This is the moving table of a small linear stage. It joins a ball guide's block to a drive nut and carries the customer's load. The datum is the centre of the block's top face.

- Block: 27 wide, with one side as reference. M3 threads, 3.5 deep, 15 along by 20 across. With end caps and screw heads it is 37.3 long, and those must never strike the stage's ends.
- Drive axis: 8 above the datum, with an 8 mm screw running right through.
- Nut: enters from the motor side. Body 10.97 diameter and 12.5 long; flange 22 wide, 14 high, 2.5 thick, its outer face 19.5 from the datum. Four M3 x 6 screws on a 16 circle, 30 degrees above and below horizontal.
- Payload: four M4 screws, 20 apart across, at 0 and 15 from the datum away from the motor. It must clear an end plate 16.5 high.
- Loads: 30 N down, 15 N sideways, 110 N along.
- Width up to 30, as the stage. Yearly need: 1,500.

Nut and guide must agree without adjustment, so one milled block of 6061-T6, anodised black, holds both references. A shoulder 1.5 deep under one edge lies against the block's reference side, because the 3.4 mm screw holes alone would let the table shift. The nut's body fits an 11 mm H7 seat. Beyond it the bore narrows to 10, which clears the screw.

The table is 38 long, so it reaches the far stop 0.35 mm before the guide's screw heads. At 18 high it clears the end plate by 1.5 and leaves 4.5 mm above the nut's seat.

The flange sits in a pocket 2 deep. The pocket's lower wall is only 0.75 mm, but the thrust goes into its floor and the four threads.

Counterbores 5 deep take M3 x 16 screws, which then enter the guide block by 3 mm. The M4 threads are 8 deep and pass beside the 10 mm bore.

The model, in CadQuery:

```python
"""Carriage."""

import math
import cadquery as cq

WIDTH = 30
AXIS_Z = 28
EDGE = 0.3
BREAK = 0.15
PITCH = {1.6: 0.35, 2.5: 0.45, 3: 0.5, 4: 0.7, 13: 0.5}  # ISO coarse threads, and a fine one at 13 that this part does not use
CLEAR = {2.5: 2.9, 3: 3.4}
COUNTERBORE = 6
RUN_OUT = 2  # pitches of core hole under a blind thread
SEAT_Z = 7
PASSAGE_D = 10
BLOCK_W = 27
BLOCK_TOP = 13
BLOCK_HOLES = (15, 20)
CARRIAGE_L, CARRIAGE_H = 38, 18
CARRIAGE_SINK = 5
DATUM_H = 1.5  # a shoulder under the +y edge lies against the MGN12C block's reference side
TABLE_HOLES, TABLE_SHIFT, TABLE_DEPTH = (15, 20), 7.5, 8  # M4 for the payload
NUT_SEAT_D, NUT_SEAT_DEPTH, NUT_THREAD_DEPTH = 11, 16, 4.5  # the seat is H7
POCKET_DEPTH, POCKET_GAP = 2, 0.25  # for the nut's flange
FLANGE_D = 22
FLANGE_FLATS = 14
FLANGE_R = 2.5
NUT_PCD, NUT_HOLE_ANGLE = 16, 30
CARRIAGE_Z = SEAT_Z + BLOCK_TOP
BORE_Z = AXIS_Z - CARRIAGE_Z


def row(pitch, count, middle=0):
    return [middle + pitch * (k - (count - 1) / 2) for k in range(count)]


def grid(x_span, y_span, middle=0):
    return [(x, y) for x in row(x_span, 2, middle) for y in row(y_span, 2)]


def polar(radius, angle):
    return radius * math.cos(math.radians(angle)), radius * math.sin(math.radians(angle))


BLOCK_POINTS = grid(*BLOCK_HOLES)
TABLE_POINTS = grid(*TABLE_HOLES, TABLE_SHIFT)
NUT_POINTS = [polar(NUT_PCD / 2, side + way * NUT_HOLE_ANGLE) for side in (0, 180) for way in (-1, 1)]
NUT_FACE = cq.Plane(origin=(-CARRIAGE_L / 2, 0, BORE_Z), xDir=(0, -1, 0), normal=(-1, 0, 0))


def blind_thread(part, points, d, depth):
    return (
        part.pushPoints(points)
        .hole(d, depth)
        .pushPoints(points)
        .hole(d - PITCH[d], depth + RUN_OUT * PITCH[d])
    )


def seat(part, points, d, depth, lead_in=EDGE):
    return part.pushPoints(points).cskHole(d, d + 2 * lead_in, 90, depth)


def flange(depth, gap=0):
    r = FLANGE_D / 2 + gap
    y = FLANGE_FLATS / 2 + gap
    x = math.sqrt(r**2 - y**2)
    return (
        cq.Workplane(NUT_FACE)
        .moveTo(-x, -y)
        .lineTo(x, -y)
        .threePointArc((r, 0), (x, y))
        .lineTo(-x, y)
        .threePointArc((-r, 0), (-x, -y))
        .close()
        .extrude(-depth)
        .edges("|X")
        .fillet(FLANGE_R + gap)
    )


carriage = (
    cq.Workplane("XY", origin=(0, 0, -DATUM_H))
    .rect(CARRIAGE_L, WIDTH)
    .extrude(DATUM_H + CARRIAGE_H)
    .edges("|Z")
    .fillet(EDGE)
    .faces(">Z")
    .edges()
    .chamfer(BREAK)
)
underside = (
    cq.Workplane("YZ")
    .polyline([
        (-WIDTH, 0),
        (-WIDTH, -DATUM_H),
        (BLOCK_W / 2 + EDGE, -DATUM_H),
        (BLOCK_W / 2, EDGE - DATUM_H),
        (BLOCK_W / 2, 0),
    ])
    .close()
    .extrude(CARRIAGE_L / 2, both=True)
)
carriage = carriage.cut(underside)

carriage = carriage.copyWorkplane(cq.Workplane("XY", origin=(0, 0, CARRIAGE_H)))
carriage = carriage.pushPoints(BLOCK_POINTS).hole(CLEAR[3])  # MGN12C hole pattern
carriage = seat(carriage, BLOCK_POINTS, COUNTERBORE, CARRIAGE_SINK, BREAK)
carriage = blind_thread(carriage, TABLE_POINTS, 4, TABLE_DEPTH)

carriage = carriage.cut(flange(POCKET_DEPTH, POCKET_GAP))
carriage = carriage.copyWorkplane(cq.Workplane(NUT_FACE).workplane(offset=-POCKET_DEPTH))
carriage = carriage.pushPoints([(0, 0)]).hole(PASSAGE_D)
carriage = seat(carriage, [(0, 0)], NUT_SEAT_D, NUT_SEAT_DEPTH - POCKET_DEPTH)
carriage = blind_thread(carriage, NUT_POINTS, 3, NUT_THREAD_DEPTH)

result = carriage
```
